Needed: a folding blade for a drone rotor that turns anticlockwise seen from above. Two blades make a rotor, and they swing freely on pivots 5 mm from its axis.

- Pivot: a shoulder screw, 2.6 mm in diameter and 2.8 long, with a head 4 mm across and 1 high. The blade sits on the flat top of the motor. The other pivot is 10 mm away.
- The neighbouring rotor's axis is 153.6 mm off, so stay within 76.8 mm of your own.
- At 9,170 rpm the rotor must give 1.55 N for 17.5 mN m of torque.

The blade has to survive grass and small knocks, and every one must weigh the same. Each aircraft takes four of this hand: 800,000 a year.

The blade reaches 71.1 mm from its pivot, 76.1 mm from the axis, which uses nearly all the room. A larger disc needs less power for the same lift.

It is moulded in PA6-GF30 and gated at the root, so that the fibres lie along the pull. A blade of 1.4 g, centred about 35 mm from the rotor's axis, pulls with 45 N at 960 rad/s. Over some 10 mm² near the root that is about 5 MPa.

The pitch is 76 mm, which gives 9° at the tip. The blade is widest, about 19 mm, near 25 mm from the pivot, and narrows outward. Thickness falls from 1.7 mm at the root to about 1 mm at the tip. It narrows to a 0.25 mm trailing edge only over the last 1.1 mm, because a long thin edge would not fill.

The 6.4 mm hub has a 2.75 mm hole and a recess for the screw's head. A raised cuff blends it into the blade. Thrust is to be tested.

The part in FreeCAD (millimetres):

```python
"""Anticlockwise blade."""

import math

import FreeCAD as App
import Part
from FreeCAD import Vector

PIVOT_R, BLADE_PITCH, ROOT_D, SHOULDER_D, SHOULDER_L, BLADE_HEAD = 5, 76, 6.4, 2.6, 2.8, (4, 1)
BLADE_ROWS = [(1, 2.7, -2.6, 1.7), (4, 3.9, -3.2, 1.6), (8, 5.5, -4, 1.5), (12, 7.1, -5.2, 1.35), (16, 8.6, -6.5, 1.25), (20, 9.6, -7.5, 1.2), (25, 10.1, -7.6, 1.15),
              (31, 10.3, -6.4, 1.15), (38, 10.4, -4.8, 1.15), (45, 10.4, -3.2, 1.1), (52, 10.4, -1.8, 1.1), (58, 10.3, -0.7, 1.1), (62.5, 10.1, 0, 1.05), (66, 9.4, 0.1, 1.05),
              (68.5, 8, -0.3, 1), (70.2, 6, -0.6, 1), (71.1, 2.6, -0.3, 0.95)]
BLADE_FULLNESS = {0: 0, 0.02: 0.5, 0.1: 0.88, 0.3: 1, 0.65: 0.95, 1: 0.78}  # of the thickness, from the round nose to the tail
BLADE_TAIL, BLADE_EDGE = 1.1, 0.25  # the tail tapers to the trailing edge; it is short because the mould fills no long wall under 0.8
CUFF_R = 6.8
BLADE_MID = 1.3


def tan(angle):
    return math.tan(math.radians(angle))


def inset(corners, by):
    """The counterclockwise outline moved inward."""
    points = [Vector(x, y, 0) for x, y in corners]
    moved = []
    for k, point in enumerate(points):
        u = (point - points[k - 1]).normalize()
        v = (points[(k + 1) % len(points)] - point).normalize()
        p = point + Vector(-u.y - v.y, u.x + v.x, 0) * (by / (1 + u.dot(v)))
        moved.append((p.x, p.y))
    return moved


def outline(corners, z):
    points = [Vector(x, y, z) for x, y in corners]
    return Part.makePolygon(points + points[:1])


def prism(corners, z0, z1, draft):
    """The outline drawn at z0 and extruded to z1, narrowing by the draft."""
    end = inset(corners, abs(z1 - z0) * tan(draft))
    return Part.makeLoft([outline(corners, z0), outline(end, z1)], True, True)


def turned(profile):
    """The profile (radius, z) revolved about z."""
    points = [Vector(r, 0, z) for r, z in profile]
    face = Part.Face(Part.makePolygon(points + points[:1]))
    return face.revolve(Vector(0, 0, 0), Vector(0, 0, 1), 360)


def spline(points, parameters):
    curve = Part.BSplineCurve()
    curve.interpolate(Points=points, Parameters=parameters)
    return curve.toShape()


def blade_line(row):
    """Points (y, z, half thickness) along the camber line of one section, from the leading edge."""
    x, lead, trail, thick = row
    ease = min(max((x - 4) / 18, 0), 1)
    ease = ease * ease * (3 - 2 * ease)
    slope = ease * BLADE_PITCH / (2 * math.pi * max(x + PIVOT_R, 32))
    stations = [(lead + (trail + BLADE_TAIL - lead) * t, thick * full) for t, full in BLADE_FULLNESS.items()] + [(trail, BLADE_EDGE)]
    return [(y, BLADE_MID + 0.7 * ease + slope * (y - 2) + 0.14 * ease * (lead - y) * (y - trail) / (lead - trail), height / 2) for y, height in stations]


def make_anticlockwise_blade():
    sections = []
    steps = [math.sqrt(t) for t in BLADE_FULLNESS]
    for row in BLADE_ROWS:
        upper, lower = ([Vector(row[0], y, z + side * half) for y, z, half in blade_line(row)] for side in (1, -1))
        faces = [spline(points[:-1], steps) for points in (upper, lower)]
        tail = [upper[-2], upper[-1], lower[-1], lower[-2]]
        lines = [Part.makeLine(a, b) for a, b in zip(tail, tail[1:])]
        sections.append(Part.Wire([faces[0], *lines, faces[1]]))
    r, top = ROOT_D / 2, SHOULDER_L + BLADE_HEAD[1] - 0.1
    blade = Part.makeLoft(sections, True, False, False, 8)
    root = turned([(0, 0.05), (r, 0.05), (r + 0.1, BLADE_MID), (r - 0.1, top - 0.3), (r - 0.4, top), (0, top)])
    cuff = turned([(0, BLADE_MID), (CUFF_R, BLADE_MID), (CUFF_R - 0.3, BLADE_MID + 1.15), (r - 0.3, BLADE_MID + 1.6), (0, BLADE_MID + 1.6)])
    cuff = cuff.common(prism([(0, -2.25), (8, -3.85), (8, 5.3), (0, 2.1)], BLADE_MID, top, 12))
    blade = blade.fuse(root).fuse(cuff)
    blade = blade.cut(Part.makeCylinder((SHOULDER_D + 0.15) / 2, top))
    return blade.cut(Part.makeCylinder((BLADE_HEAD[0] + 0.25) / 2, 2, Vector(0, 0, SHOULDER_L - 0.1)))


result = make_anticlockwise_blade()
Part.show(result)
```
